The electronics drum of an underwater robot has a round service opening in each end. This part shuts it, and is taken off often to reach the plugs behind.

- The opening is a 120 mm bore with a lead-in, in a boss of 150 outside diameter. Depths count inward from its rim.
- The rim has four M4 threads, 12 deep, on a 139 circle at 45, 135, 225 and 315°.
- An O-ring of 125 inside diameter and 2.5 cord already lies in a groove in the rim.
- Cable ports break through the bore's wall from depth 10 on. Nothing may cover them.
- Leads lie close behind the opening.
- Water presses with 2 bar at 20 m. A second seal in the bore is wanted.
- It must come off without prying on sealing faces.
- Four a year, in sea water.

A slice of 6061 bar is turned and anodised. The plate is 6 thick. Supported at a radius of about 60, it sees 1.24 x 0.2 x 60² / 6² = 25 MPa at 20 m, about a tenth of the alloy's yield strength.

The flat underside presses the rim's O-ring. The second seal sits on a 119.9 spigot in a groove 3.3 wide. Its root is 115.8, which squeezes a 2.5 cord by about 16%: moderate, because the lid is opened often. The spigot is 9 long and ends 1 mm short of the ports. It is hollowed to 106, which leaves the leads their room.

Four 4.5 holes take the screws, outside the rim's O-ring. Two M4 threads on the same circle, at 170 and 350°, let screws push against the solid rim and jack the lid off evenly.

CAD program (CadQuery, mm):

```python
"""Boss lid."""

import math
import cadquery as cq

CLEAR = {3: 3.4, 4: 4.5, 5: 5.5, 6: 6.6, 8: 9}
GROOVE_W = 3.3
SERVICE_DEPTH = 2.1  # 16% of squeeze, because the lid is opened often
PLUG_PLAY = 0.1
JACK_ANGLES = (170, 350)  # M4 threads for two screws that jack the lid off
BOSS_D = 150
BOSS_BORE = 120
LID_T, LID_SPIGOT, LID_RECESS, LID_PCD, LID_GROOVE = 6, 9, 106, 139, -4.5


def polar(r, angle):
    return r * math.cos(math.radians(angle)), r * math.sin(math.radians(angle))


def circle(pcd, angles):
    return [polar(pcd / 2, a) for a in angles]


QUARTERS = (45, 135, 225, 315)


def make_boss_lid():
    spigot = (BOSS_BORE - PLUG_PLAY) / 2
    recess = LID_RECESS / 2
    rim = BOSS_D / 2
    root = BOSS_BORE / 2 - SERVICE_DEPTH

    lid = (
        cq.Workplane("XZ")
        .moveTo(0, 0)
        .lineTo(recess - 2, 0)
        .tangentArcPoint((recess, -2), relative=False)
        .lineTo(recess, -LID_SPIGOT + 0.5)
        .lineTo(recess + 0.5, -LID_SPIGOT)
        .lineTo(spigot - 0.8, -LID_SPIGOT)
        .lineTo(spigot, -LID_SPIGOT + 0.8)
        .lineTo(spigot, 0)
        .lineTo(rim - 0.5, 0)
        .lineTo(rim, 0.5)
        .lineTo(rim, LID_T - 1)
        .lineTo(rim - 1, LID_T)
        .lineTo(0, LID_T)
        .close()
        .revolve(360, (0, 0), (0, 1))
    )
    groove = (
        cq.Workplane("XY", origin=(0, 0, LID_GROOVE - GROOVE_W / 2))
        .circle(root + 6)
        .circle(root)
        .extrude(GROOVE_W)
    )
    return (
        lid.cut(groove)
        .copyWorkplane(cq.Workplane("XY", origin=(0, 0, LID_T)))
        .pushPoints(circle(LID_PCD, QUARTERS))
        .hole(CLEAR[4])
        .copyWorkplane(cq.Workplane("XY", origin=(0, 0, LID_T)))
        .pushPoints(circle(LID_PCD, JACK_ANGLES))
        .hole(4)
    )


result = make_boss_lid()
```
